A quadcopter carries its 0.8 kg battery strapped to a flat carbon deck, and the battery must neither slide nor rest on screw heads. We need the layer between the two.

Measured from the craft's centre, x right and y forward, the deck is 27 mm wide. Four button heads, 5.7 mm across and 1.65 mm high, stand at (±10, ±36). Eight triangular windows between 3 mm ribs lie within x ±9.5 and y ±31. A slot for the battery leads, 12 mm wide, runs from y = -41 to -63; its soft edging laps 1.2 mm onto the deck all round.

In a hard pull-out the battery presses with 55 N. Expect dust, sun and dry weather. Quantity: 3,000 a year, fitted by hand.

Grip and a little thickness are all that this piece has to give. Self-adhesive EPDM sheet does both and stands sunlight. One stroke of a steel-rule die cuts the outline and all the windows, which suits 3,000 a year.

The sheet is 2 mm thick, so the battery rides 0.35 mm above the 1.65 mm screw heads before the rubber gives. The pad is 25 mm wide, 1 mm inside the deck's edge on each side, and about 97 mm long. Its outline is notched round the four heads with 0.45 mm to spare.

At the rear it splits into two legs, which pass the lead slot 0.2 mm outside its edging. The windows repeat those of the deck, so that no bare adhesive lies over an opening to catch dust, and the pad is lighter.

The model, in CadQuery:

```python
"""Battery pad."""

import math
import cadquery as cq

PAD_T = 2
MID_POST = (10, 36)
PAD_X = 12.5
LATTICE_X, LATTICE_Y, RIB = 9.5, 31, 3
LEAD_SLOT_W, LEAD_SLOT_Y, LEAD_SLOT_R = 12, (-41, -63), 4
EDGING_LIP = 1.2


def rounded(corners):
    """A closed outline through corners (x, y, radius)."""
    outline = cq.Workplane("XY")
    for i, (x, y, r) in enumerate(corners):
        before, after = corners[i - 1], corners[(i + 1) % len(corners)]
        at = cq.Vector(x, y)
        a, b = ((cq.Vector(*p[:2]) - at).normalized() for p in (before, after))
        half = math.acos(a.dot(b)) / 2
        start, end = at + a * (r / math.tan(half)), at + b * (r / math.tan(half))
        middle = at + (a + b).normalized() * (r / math.sin(half) - r)
        outline = outline.lineTo(start.x, start.y) if i else outline.moveTo(start.x, start.y)
        outline = outline.threePointArc((middle.x, middle.y), (end.x, end.y))
    return outline.close()


def both_sides(corners):
    """The right half of an outline, completed by its mirror image."""
    return corners + [(-x, y, r) for x, y, r in reversed(corners) if x]


def flipped(corners, sx=1, sy=1):
    return [(sx * x, sy * y, r) for x, y, r in corners]


def lattice():
    """Eight triangles between the crossed ribs of the battery deck."""
    half = (LATTICE_Y - RIB / 2) / 2
    slant = math.atan2(LATTICE_X, half)
    dx, dy, r = RIB / 2 / math.cos(slant), RIB / 2 / math.sin(slant), 0.9
    end = [(0, dy, r), (LATTICE_X - dx, half, r), (dx - LATTICE_X, half, r)]
    side = [(dx, 0, r), (LATTICE_X, dy - half, r), (LATTICE_X, half - dy, r)]
    cell = [end, flipped(end, sy=-1), side, flipped(side, sx=-1)]
    return [[(x, y + way * (LATTICE_Y - half), r) for x, y, r in window] for way in (1, -1) for window in cell]


def pad_outline():
    x, y = MID_POST
    inner, notch, slot, front = x - 3.3, 3.3, LEAD_SLOT_W / 2 + EDGING_LIP + 0.2, LEAD_SLOT_Y[0] + EDGING_LIP + 0.2
    return both_sides([(inner, y + 1.5, 1.5), (inner, y - notch, 3), (PAD_X, y - notch, 1.5), (PAD_X, notch - y, 1.5), (inner, notch - y, 3), (inner, -y - notch, 3),
                       (PAD_X, -y - notch, 1.5), (PAD_X, -57, 3), (slot, -61, 1.5), (slot, front, LEAD_SLOT_R + EDGING_LIP)])


pad = rounded(pad_outline()).extrude(PAD_T)
for window in lattice():
    pad = pad.cut(rounded(window).extrude(PAD_T))

result = pad
```
